This is the floor and datum of a round cleaning robot; its units mount on it. Origin: centre on the floor, x forward, y left, z up, in mm.

- Wheel arms: 4 mm pins along y at x 64, z 21, from y ±90 to ±145; 23 N push each.
- Roller unit: 5 mm trunnions at x 55, z 21.5; room x −6 to 70, y ±89, up to z 50.
- Battery: x 73.5 to 111.5, y −52 to 80, up to z 51.4.
- Caster: 4 mm stem at (138, 0).
- These four come from below; a separate cover then closes the front underside.
- Left mop spindle: (−96, 63). The right one swings on radius 56 about (−46, −88), from 153.5° to 218°; its 29.9 mm collar needs end stops.
- Dust bin, from above: x −41.5 to 31, y ±69.5.
- Also from above: side brush drive at (103, −108); 68 mm suction fan at (−90, 0); water tank, x −97 to −36, y 109.5 to 141; main board at z 57; pump at (−142, 48); speaker at (−144, −48); bumper, with 4 mm of travel.
- Upper shell: screws at z 75.6, (−135, ±90), (−18, ±152), (88, ±126), (133, ±76).
- Radius: 175 behind, 168 in front.
- 300,000 a year.

One ABS moulding carries all the units listed, so their positions depend on one tool and not on a stack of brackets. The floor is 2.2 mm thick, with its underside at z 19.

Wheels, roller, battery and caster each get a room that is open below and roofed by a 2.2 mm hood. The units go straight up into place, and the hoods stiffen the floor. The pivots are notches open below, 4.2 mm wide for the arm pins; the bottom cover later keeps the pins in. So the tool opens straight, without slides. A push of 23 N on a 4 mm pin in one 2.2 mm wall is 2.6 MPa.

The right mop's collar runs in a curved slot 30.3 mm wide, whose ends are the stops. The bin drops into a well with walls up to z 78.6. Eight posts about 54 mm tall take the shell's screws. They are cored from below, so that their thick roots don't sink.

The model, in FreeCAD:

```python
"""Chassis."""

import math
import FreeCAD as App
import Part
from FreeCAD import Vector


def polar(r, angle, about=(0, 0)):
    return about[0] + r * math.cos(math.radians(angle)), about[1] + r * math.sin(math.radians(angle))


def both(*points):
    """Each point and its twin on the robot's other side."""
    return [(x, side * y) for x, y in points for side in (1, -1)]


def chain(*links):
    """Shaft centres from the output back to the motor, by centre distance and direction."""
    shafts = [(0, 0)]
    for distance, angle in links:
        shafts.append(polar(distance, angle, shafts[-1]))
    return shafts


DRAFT, WALL = 0.6, 2.2
KNURL = 0.03  # interference on a knurled pin's core; the crests, 0.25 larger, plough into the plastic and aren't drawn
GLUE = 0.1  # play in a bonded seat
PILOT = 2.3
BOSS = 6.4
SMALL_PILOT, SMALL_CLEAR, SMALL_BOSS = 1.75, 2.6, 5.6  # for 2.2 mm thread-forming screws
BODY_R, NOSE_R, SPLIT_X = 175.5, 163, -7  # rear rim, front edge of the cover, the step between them
SKIRT_Z = 24
DECK_Z = 80.8
UNDER_DECK = DECK_Z - WALL
FLOOR_Z = 19
FLOOR_TOP = FLOOR_Z + WALL
BUMPER_TRAVEL = 4
SHELL_POSTS, SHELL_POST_Z = both((-135, 90), (-18, 152), (88, 126), (133, 76)), 75.6
COVER_SCREWS = [(124, 32), (124, -32), (80, 120), (80, -120), (96, 102)]
TAB_Y = 53
TAB_W = 22
TAB_POSTS = both((142, TAB_Y))
BUMPER_SPRING_Y = 47
SPRING_SEAT_X = 116
END_TABS, END_POSTS = (24, 48, 147.5, 172), both((34, 154))  # guides of the bumper's ends
CLIFFS, CLIFF = [(*p, 0) for p in both((149, 32))] + [(*p, 90) for p in both((10, 148))], (8, 14, 10)
CARPET_SENSOR, SPEAKER, PUMP = (110, 102), (-144, -48), (-142, 48)
BATTERY = (73.5, 111.5, -52, 80, 13.4, 51.4)
BOARD_Z = 57
BATTERY_WINDOW = (83.5, 101.5, 78, 93)
BOARD_SCREWS = both((84, 44), (134, 30))
BOARD_RESTS = [(111, 74), (111, -73)]
WELL, WELL_STEP_X, WELL_STEP_Z = (-41.5, 31, -69.5, 69.5), -8.5, 52.7  # bin well
THROAT = (7, 23, -28, 28)
DUST_PORT = (-30.5, -12.5, 30, 64)
RUNNER_Y = 22.6
FILTER_Y = 48
FAN = (-90, 0)
FAN_D = 68
DUCT_Z = 53.8
DUCT_SCREWS = both((-55, 34)) + [(-128, -20)]
TANK, TANK_TOP = (-97, -36, 109.5, 141), 60
TANK_SCREW = (-102, 121)
TUBE = 4
MODULE = 0.7
SMALL_Z, SLEEVE_Z = 12, 48
GEARS = {"Large gear": 33, "Middle gear": 28}  # each with a pinion of SMALL_Z
LAST, STAGE, SECOND = (MODULE * (SMALL_Z + count) / 2 for count in (SLEEVE_Z, *GEARS.values()))
LID_TOP = 15
LOBE, MOTOR_LOBE = 14.8, 14.4


def train_lugs(shafts, lugs):
    """Screw lugs on the rim of a gear case, by shaft and direction."""
    lobes = [LOBE] * (len(shafts) - 1) + [MOTOR_LOBE]
    return [polar(lobes[k] + 1.7, angle, shafts[k]) for k, angle in lugs]


AXLE_X = 8
WHEEL_R = 35
WHEEL_Y = 107.5
ARM_PIVOT, ARM_DROP, ARM_PIN = (56, -14), 30, 55
ARM_HORN = [(46, 16), (62, 39), (70, 39), (60, -12)]
ARM_ROOF, BULKHEAD = 62, (89.5, 91.7)
ARM_SPRING_Y, ARM_ANCHOR_X = WHEEL_Y - LID_TOP + 1, -11
DROP_SWITCH = (29.9, 137.3, 33.1)  # the motor of a hanging wheel presses its lever in by 1.7
BAY_ROOF = 50.5
FLOAT_PIVOT = (55, 21.5)
TRUNNION = 5
BRUSH = (103, -108)
CASE_Z = 25
BRUSH_LUGS = train_lugs(chain((STAGE, 46), (STAGE, 112), (SECOND, 165)), [(0, 200), (1, 15), (3, 135)])
CASTER = (138, 0)
CASTER_ROOF = 32
SWING, SWING_ARM, SWING_IN, SWING_OUT = (-46, -88), 56, 153.5, 218
FIXED_PIVOT = (SWING[0], -SWING[1])
MOP_LUGS = train_lugs(chain((LAST, 28), (STAGE, -15), (SECOND, -100)), [(1, 88), (2, 42), (3, -115)])
DRIP_R, DRIP_ANGLE, DRIP_D = 33, 73, 5.6  # each mop case carries its nozzle over the slots of its pad plate
DRIP = polar(DRIP_R, DRIP_ANGLE)
SWING_SCREWS = [(-14, -77.5), (-38, -102.3)]
BRACKET_Z = 43.5
UP = Vector(0, 0, 1)


def taper(height, draft=DRAFT):
    return abs(height) * math.tan(math.radians(draft))


def rect_wire(x0, x1, y0, y1, r, z):
    if r <= 0:
        return Part.makePolygon([Vector(x, y, z) for x, y in ((x0, y0), (x1, y0), (x1, y1), (x0, y1), (x0, y0))])
    corners = [(x0 + r, y0 + r, 180), (x1 - r, y0 + r, 270), (x1 - r, y1 - r, 0), (x0 + r, y1 - r, 90)]
    arcs = [Part.makeCircle(r, Vector(x, y, z), UP, a, a + 90) for x, y, a in corners]
    edges = []
    for arc, after in zip(arcs, arcs[1:] + arcs[:1]):
        edges += [arc, Part.makeLine(arc.Vertexes[-1].Point, after.Vertexes[0].Point)]
    return Part.Wire(edges)


def rect(z0, z1, x0, x1, y0, y1, r=0, grow=0, draft=DRAFT):
    """A block drawn at z0 and extruded to z1, narrowing by the draft."""
    (x0, x1), (y0, y1) = sorted((x0, x1)), sorted((y0, y1))

    def section(g, z):
        return rect_wire(x0 - g, x1 + g, y0 - g, y1 + g, r + g if r else 0, z)

    if not draft:
        return Part.Face(section(grow, z0)).extrude(Vector(0, 0, z1 - z0))
    return Part.makeLoft([section(grow, z0), section(grow - taper(z1 - z0, draft), z1)], True, True)


def block(z0, z1, w, h, at=(0, 0), r=0, grow=0, draft=DRAFT):
    return rect(z0, z1, at[0] - w / 2, at[0] + w / 2, at[1] - h / 2, at[1] + h / 2, r, grow, draft)


def disc(z0, z1, d, at=(0, 0), draft=DRAFT):
    base, way = Vector(at[0], at[1], z0), Vector(0, 0, z1 - z0)
    if not draft:
        return Part.makeCylinder(d / 2, abs(z1 - z0), base, way)
    return Part.makeCone(d / 2, d / 2 - taper(z1 - z0, draft), abs(z1 - z0), base, way)


def discs(z0, z1, d, points, draft=DRAFT):
    return [disc(z0, z1, d, p, draft) for p in points]


def ring(z0, z1, outer, inner):
    return disc(z0, z1, outer).cut(disc(z0, z1, inner, draft=-DRAFT))


def pad(part, solids):
    return part.fuse(solids).removeSplitter()


def pocket(part, solids):
    return part.cut(solids).removeSplitter()


def holes(part, points, d, z0, z1):
    return pocket(part, discs(z0, z1, d, points, 0))


def pilots(part, points, d, mouth, floor):
    """Deep holes on tapered pins."""
    return pocket(part, discs(mouth, floor, d + taper(8), points))


def bosses(part, points, z0, z1, d=BOSS, pilot=PILOT, back=None):
    """Screw bosses from z0 to their tips at z1. Tall ones are cored from the wall's far face at `back`."""
    way = math.copysign(1, z1 - z0)
    part = pad(part, discs(z0, z1, d + 2 * taper(z1 - z0), points))
    if back is None:
        return pilots(part, points, pilot, z1, z1 - way * min(abs(z1 - z0), 8 * pilot))
    core = max(3.2, abs(z1 - back) / 12)
    if core + 3 > d + 0.6:
        part = pad(part, discs(z0, z1 - 8 * way, core + 3 + 2 * taper(z1 - z0), points))
    part = pilots(part, points, pilot, z1, z1 - 10 * way)
    return pocket(part, discs(back, z1 - 10 * way, core + 2 * taper(z1 - back), points))


def placed(case, point):
    p = case.multVec(Vector(point[0], point[1], 0))
    return p.x, p.y


ARM_X, ARM_Z = AXLE_X + ARM_PIVOT[0], WHEEL_R + ARM_PIVOT[1]
PAD_AT = polar(SWING_ARM, -SWING_IN, FIXED_PIVOT)
FIXED_CASE = App.Placement(Vector(*PAD_AT, CASE_Z), App.Rotation(UP, 180 - SWING_IN))
BRUSH_CASE = App.Placement(Vector(*BRUSH, CASE_Z), App.Rotation())
LEFT_DRIP, OVERFLOW = placed(FIXED_CASE, DRIP), polar(DRIP_R, 150, PAD_AT)
CASE_SCREWS = [placed(case, lug) for case, lugs in ((FIXED_CASE, MOP_LUGS), (BRUSH_CASE, BRUSH_LUGS)) for lug in lugs]


def horn_stop():
    """Where the horn of a dropped wheel arm meets the end of its slot."""
    drop = App.Rotation(UP, ARM_DROP)
    a, b = (drop.multVec(Vector(x - ARM_PIVOT[0], z - ARM_PIVOT[1], 0)) for x, z in ARM_HORN[:2])
    return min(ARM_X + a.x + (b.x - a.x) * (z - ARM_Z - a.y) / (b.y - a.y) for z in (ARM_ROOF, ARM_ROOF + WALL))


def cliff(z0, z1, at, grow=0):
    seat = block(z0, z1, *CLIFF[:2], grow=grow, draft=0)
    return seat.rotated(Vector(0, 0, 0), UP, at[2]).translated(Vector(at[0], at[1], 0))


def swing_slot(z0, z1, width, ahead=0):
    a0, a1 = SWING_IN - ahead, SWING_OUT - ahead
    middle, r = (a0 + a1) / 2, width / 2
    outer, inner = ([polar(radius, a, SWING) for a in (a0, middle, a1)] for radius in (SWING_ARM + r, SWING_ARM - r))
    start, end = (polar(r, a0 - 90, polar(SWING_ARM, a0, SWING)), polar(r, a1 + 90, polar(SWING_ARM, a1, SWING)))
    runs = [outer, (outer[2], end, inner[2]), inner[::-1], (inner[0], start, outer[0])]
    edges = [Part.Arc(*[Vector(x, y, z0) for x, y in run]).toShape() for run in runs]
    return Part.Face(Part.Wire(edges)).extrude(Vector(0, 0, z1 - z0))


def hoods(z0, grow):
    """The rooms that open downward, from z0 to their roofs."""
    rooms = [rect(z0, BAY_ROOF + grow, -6.2, 70, -BULKHEAD[0], BULKHEAD[0], 1, grow),
             rect(z0, BATTERY[5] + 0.3 + grow, *BATTERY[:4], 1, grow + 0.6),
             disc(z0, CASTER_ROOF + grow, 42 + 2 * grow, CASTER)]
    for s in (1, -1):
        rooms += [rect(z0, 72 + grow, AXLE_X - 39, AXLE_X + 38, s * (WHEEL_Y - 0.5), s * (WHEEL_Y + 23.5), 3, grow),
                  rect(z0, ARM_ROOF + grow, AXLE_X - 22, 79.5, s * BULKHEAD[1], s * (WHEEL_Y + 2), 1, grow),
                  rect(z0, ARM_ROOF - 3 + grow, 33.5, 75, s * (WHEEL_Y - 2), s * (WHEEL_Y + 35.4), 6, grow),
                  rect(z0, DROP_SWITCH[2] + 6.4 + grow, DROP_SWITCH[0] - 5.8, 44, s * (DROP_SWITCH[1] - 3.2), s * (DROP_SWITCH[1] + 3.2), 0.5, grow)]
    return rooms


def arch(at, width, y0, y1):
    """A bearing notch that is open below."""
    (x, z), r = at, width / 2
    lean = math.asin(0.15 / 12)
    dx, dz = math.cos(lean), math.sin(lean)
    right, left = Vector(x + r * dx, y0, z + r * dz), Vector(x - r * dx, y0, z + r * dz)
    foot, foot_z = (r + 0.15) * dx, z - 12 + (r + 0.15) * dz
    top = Part.Arc(right, Vector(x, y0, z + r), left).toShape()
    legs = Part.makePolygon([left, Vector(x - foot, y0, foot_z), Vector(x + foot, y0, foot_z), right])
    return Part.Face(Part.Wire([top] + legs.Edges)).extrude(Vector(0, y1 - y0, 0))


pin_end = BULKHEAD[0] + ARM_PIN + 0.3

# floor; the front disc is turned to keep its seam off the rim
rear = disc(FLOOR_Z, FLOOR_TOP, 2 * (BODY_R - WALL - 0.5), draft=2).common(rect(FLOOR_Z - 1, FLOOR_TOP + 1, -200, SPLIT_X, -200, 200, draft=0))
front = disc(FLOOR_Z, FLOOR_TOP, 2 * NOSE_R + 8.6, draft=2).rotated(Vector(0, 0, 0), UP, 180)
chassis = pad(rear, [front])
chassis = pocket(chassis, [rect(FLOOR_Z, FLOOR_TOP, SPLIT_X - 4.5, 10, s * 162.6, s * 180, draft=-2) for s in (1, -1)])

# front wall, with gaps for the bumper's tabs and the side brush
tab_gap = TAB_Y + (TAB_W + 0.5) / 2
low_wall = ring(FLOOR_TOP, 34, 2 * NOSE_R - 1, 2 * NOSE_R - 7.6).rotated(Vector(0, 0, 0), UP, 180)
low_y = TAB_Y - (TAB_W + 0.5) / 2
low_wall = low_wall.common(rect(FLOOR_TOP, 34, 0, 200, -low_y, low_y))
wall_h = 60.5 - FLOOR_TOP
brush_gap = Part.Face(Part.makePolygon([Vector(x, y, FLOOR_TOP) for x, y in ((0, 0), polar(200, -57), polar(200, -29), (0, 0))]))
brush_gap = brush_gap.extrude(Vector(*polar(taper(wall_h) / math.sin(math.radians(14)), 137), wall_h))
gaps = [rect(FLOOR_TOP, 60.5, 120, 200, -tab_gap, tab_gap, draft=-DRAFT), brush_gap]
gaps += [rect(FLOOR_TOP, 60.5, END_TABS[0] - BUMPER_TRAVEL - 1, END_TABS[1] + 1, s * 150, s * 180, draft=-DRAFT) for s in (1, -1)]
high_wall = ring(FLOOR_TOP, 60.5, 2 * NOSE_R - 1, 2 * NOSE_R - 7.6).rotated(Vector(0, 0, 0), UP, 180)
high_wall = high_wall.common(rect(FLOOR_TOP, 60.5, 0, 200, -200, 200)).cut(gaps)
rear_wall = ring(FLOOR_TOP, CASE_Z - 0.5, 2 * BODY_R - 6, 2 * BODY_R - 10)
rear_wall = rear_wall.common(rect(FLOOR_TOP, CASE_Z - 0.5, -200, SPLIT_X - 6, -200, 200))
chassis = pad(chassis, low_wall.Solids + high_wall.Solids + rear_wall.Solids)

# hoods over wheels, roller, battery and caster, and the bin well
chassis = pad(chassis, hoods(FLOOR_TOP - 0.5, WALL) + [rect(FLOOR_TOP, UNDER_DECK, *WELL, 5, 2.4)])
chassis = pad(chassis, [block(FLOOR_TOP, ARM_Z + 4.2, 9, 5, (ARM_X, s * (pin_end - 0.3))) for s in (1, -1)])
chassis = pocket(chassis, [rect(UNDER_DECK, WELL_STEP_Z, *WELL, 5, 0.2)])
chassis = pocket(chassis, [rect(WELL_STEP_Z, FLOOR_TOP, WELL[0] + 0.2, WELL_STEP_X, WELL[2] + 0.2, WELL[3] - 0.2, 4.8)])
chassis = pocket(chassis, hoods(FLOOR_Z, 0))
chassis = pocket(chassis, [block(UNDER_DECK, DUCT_Z, 10, 2 * FILTER_Y + 1.2, (WELL[0] - 1, 0))])  # air to the fan
chassis = pocket(chassis, [rect(BAY_ROOF - 0.5, WELL_STEP_Z + 0.5, *THROAT, 5, draft=0),
                           rect(BAY_ROOF - 0.5, WELL_STEP_Z + 0.5, 34.5, 68.8, 30, 87, draft=0),
                           rect(BAY_ROOF - 0.5, WELL_STEP_Z + 0.5, 6, 40, 72.6, 87, draft=0)])
chassis = pocket(chassis, [rect(BAY_ROOF - 0.5, ARM_ROOF + 4, 6, 68.8, 87, BULKHEAD[0] - 0.4, draft=0)])

# wheel arms: pivots, stops, spring anchors, lead holes
for s in (1, -1):
    chassis = pocket(chassis, [arch((ARM_X, ARM_Z), 4.2, s * (BULKHEAD[0] - 1), s * pin_end)])
    chassis = pocket(chassis, [arch(FLOAT_PIVOT, TRUNNION + 0.2, s * (BULKHEAD[0] - 1), s * (BULKHEAD[1] + 1))])
chassis = pad(chassis, [rect(ARM_ROOF, WHEEL_R + LOBE + 0.4, AXLE_X - 1, AXLE_X + 1, s * 91, s * (WHEEL_Y - 4)) for s in (1, -1)])
chassis = pocket(chassis, [rect(ARM_ROOF - 0.5, ARM_ROOF + WALL, horn_stop(), 78.8, s * (BULKHEAD[1] + 0.5), s * (ARM_SPRING_Y + 1.6), draft=0) for s in (1, -1)])
chassis = pad(chassis, discs(ARM_ROOF + WALL, 74.5, 4.2, both((ARM_ANCHOR_X - 2, ARM_SPRING_Y))))
chassis = pocket(chassis, [block(DROP_SWITCH[2] + 6, DROP_SWITCH[2] + 9, 6.2, 5.4, p, 1, draft=0) for p in both((DROP_SWITCH[0] - 2.2, DROP_SWITCH[1]))])  # passes a 2-way JST PH plug
chassis = pocket(chassis, [block(ARM_ROOF - 3, ARM_ROOF, 14, 8, p, 2, draft=0) for p in both((64, 129))])  # passes a 5-way JST PH plug

# mop drives and side brush
chassis = pocket(chassis, [disc(FLOOR_Z, FLOOR_TOP, 30.6, PAD_AT, 0),
                           disc(FLOOR_Z, FLOOR_TOP, DRIP_D + 1.4, LEFT_DRIP, 0),
                           swing_slot(FLOOR_Z, FLOOR_TOP, 30.3),
                           swing_slot(FLOOR_Z, FLOOR_TOP, DRIP_D + 1.6, 2 * (90 - DRIP_ANGLE)),
                           disc(FLOOR_Z, FLOOR_TOP, 21, BRUSH, 0),
                           rect(FLOOR_Z, FLOOR_TOP, *DUST_PORT, 3, draft=0)])
chassis = pad(chassis, discs(FLOOR_TOP, CASE_Z, 7.6, CASE_SCREWS) + [disc(FLOOR_TOP, CASE_Z, 9, FIXED_PIVOT)])
chassis = pad(chassis, [disc(FLOOR_TOP, CASE_Z - 0.15, 9, SWING)])
chassis = holes(chassis, [SWING, FIXED_PIVOT], 4 - KNURL, FLOOR_Z, CASE_Z)
chassis = holes(chassis, CASE_SCREWS, SMALL_CLEAR, FLOOR_Z, CASE_Z)
chassis = holes(chassis, CASE_SCREWS, 4.8, FLOOR_Z, FLOOR_TOP)
chassis = bosses(chassis, SWING_SCREWS, FLOOR_TOP, BRACKET_Z, SMALL_BOSS, SMALL_PILOT)

# caster stem
chassis = pad(chassis, [disc(CASTER_ROOF + WALL, CASTER_ROOF + 11, 8.4, CASTER)])
chassis = pad(chassis, [disc(CASTER_ROOF, CASTER_ROOF - 1, 8.4, CASTER)])
chassis = holes(chassis, [CASTER], 4.15, CASTER_ROOF - 1, CASTER_ROOF + 7)
chassis = pocket(chassis, [disc(CASTER_ROOF + 7, CASTER_ROOF + 11, 4.15, CASTER, -1)])

# bumper guides and spring seats
chassis = pad(chassis, discs(FLOOR_TOP, SKIRT_Z + 0.3, BOSS, TAB_POSTS + END_POSTS, 0))
chassis = holes(chassis, TAB_POSTS + END_POSTS, SMALL_PILOT, FLOOR_Z, SKIRT_Z + 0.3)
for s in (1, -1):
    seat = rect(FLOOR_TOP, 28.5, 112.6, 123, s * (BUMPER_SPRING_Y - 4.8), s * (BUMPER_SPRING_Y + 4.8))
    seat = seat.cut(rect(FLOOR_TOP, 28.5, SPRING_SEAT_X, 124, s * (BUMPER_SPRING_Y - 3.2), s * (BUMPER_SPRING_Y + 3.2), draft=-DRAFT))
    chassis = pad(chassis, seat.Solids)

# posts and seats
chassis = bosses(chassis, SHELL_POSTS, FLOOR_TOP, SHELL_POST_Z, back=FLOOR_Z)
chassis = bosses(chassis, DUCT_SCREWS, FLOOR_TOP, DUCT_Z, back=FLOOR_Z)
chassis = bosses(chassis, BOARD_SCREWS[2:], FLOOR_TOP, BOARD_Z, SMALL_BOSS, SMALL_PILOT, FLOOR_Z)
chassis = bosses(chassis, BOARD_SCREWS[:2], BATTERY[5] + 0.9, BOARD_Z, SMALL_BOSS, SMALL_PILOT)
chassis = pad(chassis, [disc(BATTERY[5] + 1.3, BOARD_Z, 3.6, BOARD_RESTS[0])])  # takes the push on the plugs
chassis = pad(chassis, [rect(FLOOR_TOP, CASE_Z - 0.5, -58, -46, y - 0.7, y + 0.7) for y in (TANK[2] - 0.9, TANK[3] + 0.9)])  # they locate the tank
chassis = bosses(chassis, [TANK_SCREW], FLOOR_TOP, TANK_TOP, back=FLOOR_Z)
chassis = pad(chassis, discs(FLOOR_TOP, FLOOR_Z + 11, BOSS, COVER_SCREWS))
chassis = pilots(chassis, COVER_SCREWS, PILOT, FLOOR_Z, FLOOR_Z + 9)
chassis = pad(chassis, [cliff(FLOOR_TOP, FLOOR_TOP + 3, c, 1.5) for c in CLIFFS]
              + [disc(FLOOR_TOP, FLOOR_TOP + 3, d, p, 0) for d, p in ((15, CARPET_SENSOR), (31, SPEAKER), (29, PUMP), (FAN_D + 4, FAN))])
chassis = pocket(chassis, [cliff(FLOOR_Z, FLOOR_TOP + 3, c, GLUE / 2) for c in CLIFFS]
                 + [disc(FLOOR_Z, FLOOR_TOP + 3, 12 + GLUE, CARPET_SENSOR, 0)])
chassis = pocket(chassis, [disc(FLOOR_TOP, FLOOR_TOP + 3, d, p, 0) for d, p in ((28 + GLUE, SPEAKER), (26 + GLUE, PUMP), (FAN_D + 0.4, FAN))])
chassis = pocket(chassis, [block(FLOOR_Z, FLOOR_TOP, 22, 3, (-146, y), 1.4, draft=0) for y in range(-21, 22, 7)])  # exhaust
chassis = holes(chassis, [polar(7, a, SPEAKER) for a in range(0, 360, 60)], 3, FLOOR_Z, FLOOR_TOP)
chassis = holes(chassis, [OVERFLOW], TUBE - 0.2, FLOOR_Z, FLOOR_TOP)  # grips the tube that leads a full tank's surplus onto the left pad
chassis = pocket(chassis, [rect(FLOOR_Z, FLOOR_TOP, NOSE_R - 1.2, 170, s * (RUNNER_Y - 1.6), s * (RUNNER_Y + 1.6), draft=0) for s in (1, -1)])
chassis = pocket(chassis, [rect(FLOOR_Z, BATTERY[5] + WALL + 0.5, *BATTERY_WINDOW, 2, draft=0)])

result = chassis
Part.show(result)
```
